- Two of these carry a capping head below a fixed bridge and guide it up and down.
- Datum: the top of the bridge.
- Fixed bush, bought to suit the rod: from 50 mm below the datum up to it. A clamp collar takes the next 19 mm above.
- The rod's lower end fixes to the head's carriage, its upper end to a top plate. Both plates are 20 mm aluminium and can have seats up to 3 mm deep.
- Travel: 150 mm. At the top, the carriage meets the bush.
- Load: the 25 kg head hangs 110 mm to one side, 27 N m over both rods. Wound hard against its top stop, each rod is pulled with 1,350 N.
- The collar grips the rod at any height.
- Wiped damp; 400 a year.

Stiffness sets the diameter. At the lowest setting 150 mm of rod is free below the bush. With 25 mm, 13.5 N m tilts it by 13,500 × 150 / (210,000 × 19,175) = 0.0005 rad, about 0.06 mm at the head. A 16 mm rod would tilt six times as much. Stress is only 9 MPa.

Bush, collar and travel add up to 219 mm. I leave 245 mm between the plates, so the top plate stops 26 mm above the collar. With 3 mm in a seat at each end the rod is 251 mm long. The seats locate it; an M8 thread, 21 mm deep in each end, pulls it home and takes the 1,350 N.

Hardened, chromed shafting resists the bush, the collar's grip and damp cloths, and comes ground to size. It is cut, faced, given 0.5 mm chamfers to enter the seats, and tapped in its softer core.

The part in CadQuery (millimetres):

```python
"""Lift rod, upright, its lower end at z = 0: 53 mm below the brief's datum with the head at the top, 203 mm at the lowest."""

import cadquery as cq

PITCH = {3: 0.5, 4: 0.7, 5: 0.8, 6: 1, 8: 1.25, 12: 1.75, 14: 2, 16: 1.5}
CORE = {3: 2.5, 4: 3.3, 5: 4.2, 6: 5, 8: 6.8, 12: 10.2, 14: 12, 16: 14.5}
ROD_CHAMFER = 0.5
ROD_SEAT = 3
LIFT_D = 25
CARRIAGE_Z = 660
CARRIAGE_T = 20
TOP_Z = 925
CARRIAGE_TOP = CARRIAGE_Z + CARRIAGE_T
LIFT_ROD_THREAD = (8, 21)


def tap(body, face, m, depth):
    """A blind thread, its core hole three pitches deeper."""
    return (
        body.faces(face)
        .workplane(origin=(0, 0, 0))
        .cboreHole(CORE[m], m, depth, depth + 3 * PITCH[m])
    )


def rod(d, length, lead=0):
    """A rod, its ends chamfered by lead."""
    body = cq.Workplane("XY").circle(d / 2).extrude(length)
    if lead:
        body = body.edges("%CIRCLE").chamfer(lead)
    return body


d = LIFT_D
length = TOP_Z - CARRIAGE_TOP + 2 * ROD_SEAT
low = LIFT_ROD_THREAD
high = LIFT_ROD_THREAD
lead = ROD_CHAMFER

result = rod(d, length, lead)
result = tap(result, "<Z", *low)
result = tap(result, ">Z", *high)
```
